The battery of a parcel drone hangs under its hub on a tray. The pack is 168 × 65 × 39 mm and weighs 0.93 kg; its long side runs fore and aft.

From the tray's centre, x forward:
- four M3 hangers come down at (±76.7, ±44.8);
- an end stop sits at each end of the pack, 7.5 × 34 mm, held by M3 screws from below at (±88.75, ±11);
- a foam pad, 150 × 56 mm, is stuck on top.

Two hook-and-loop straps, 20 mm wide and 1.2 mm thick, go round pack and tray, so staff can change packs by hand. Design for a 3 g landing. Keep it light. 50 a year, outdoor use.

A flat carrier with holes is quickest to rout from sheet, and 2 mm phenolic laminate keeps it light.

At 3 g the pack weighs 0.93 × 9.81 × 3 = 27 N. Spread over the 153 mm between hangers, it bends the middle with 27 × 153 / 8 = 520 N mm. About 37 mm of laminate is left across the middle slot, which gives 21 MPa.

The outline follows the loads. Four ears reach out to the hangers and leave about 5.5 mm beyond each hole. The waist between them is 84 mm wide, and the ends narrow to carry the stops.

Seven slanted slots, 52 × 15 mm, save weight under the pad, with 5 mm ribs between them. Because they slant, a cut straight across the tray never meets a slot's full length.

The straps pass through 22 × 4 mm slots at x = ±35, right beside the pack, so they pull straight down its sides.

The part in build123d (millimetres):

```python
"""Battery tray."""

from build123d import *

M3_CLEAR = 3.4
ARMS = 8
ARM_STEP = 360 / ARMS
PLATE_T = 2
ROOT_BOLTS_X, ROOT_BOLT_Y = (60, 88), 12
WINDOW_R = 3
STRAP_T = 1.2
BATTERY = (168, 65, 39)
TRAY_X, TRAY_Y, TRAY_WAIST_Y, TRAY_EAR = 84, 52, 42, 18
STOP_T = 7.5
STOP_W = 34
STOP_SCREW_Y = 11
STOP_X = BATTERY[0] / 2 + 1 + STOP_T / 2
TRAY_SLOT, TRAY_SLOT_PITCH, TRAY_SLOTS, TRAY_SLOT_SLANT = (52, 15), 21, 7, 75
BATTERY_STRAP_X = 35
STRAP_SLOT = (22, 4)


def turned(x, y, degrees):
    """The point x, y after a turn about the hub's axis."""
    spot = Vector(x, y).rotate(Axis.Z, degrees)
    return spot.X, spot.Y


ARM_BEARINGS = [ARM_STEP * (k + 0.5) for k in range(ARMS)]
HANGER_AT = turned(ROOT_BOLTS_X[1], ROOT_BOLT_Y, ARM_BEARINGS[0])  # the hangers screw onto four of the bolts that hold the drone's arms in its hub
STOP_SPOTS = [(x, y) for x in (STOP_X, -STOP_X) for y in (STOP_SCREW_Y, -STOP_SCREW_Y)]
HANGERS = [(sx * HANGER_AT[0], sy * HANGER_AT[1]) for sx in (1, -1) for sy in (1, -1)]
BATTERY_STRAP_Y = (BATTERY[1] + STRAP_T) / 2

ear_x, end_x = TRAY_X - TRAY_EAR, STOP_X + STOP_T / 2 + 2
with BuildPart() as tray:
    with BuildSketch() as plan:
        Polygon((0, 0), (end_x, 0), (end_x, STOP_W / 2 + 1), (TRAY_X, TRAY_Y), (ear_x, TRAY_Y), (ear_x - TRAY_Y + TRAY_WAIST_Y, TRAY_WAIST_Y), (0, TRAY_WAIST_Y), align=None)
        mirror(about=Plane.YZ)
        mirror(about=Plane.XZ)
        fillet(plan.vertices(), 2 * WINDOW_R)
        with GridLocations(TRAY_SLOT_PITCH, 0, TRAY_SLOTS, 1):
            SlotOverall(*TRAY_SLOT, rotation=TRAY_SLOT_SLANT, mode=Mode.SUBTRACT)
        with GridLocations(2 * BATTERY_STRAP_X, 2 * BATTERY_STRAP_Y, 2, 2):
            SlotOverall(*STRAP_SLOT, mode=Mode.SUBTRACT)
    extrude(amount=PLATE_T)
    with Locations(*HANGERS, *STOP_SPOTS):
        Hole(M3_CLEAR / 2)

result = tray.part
```
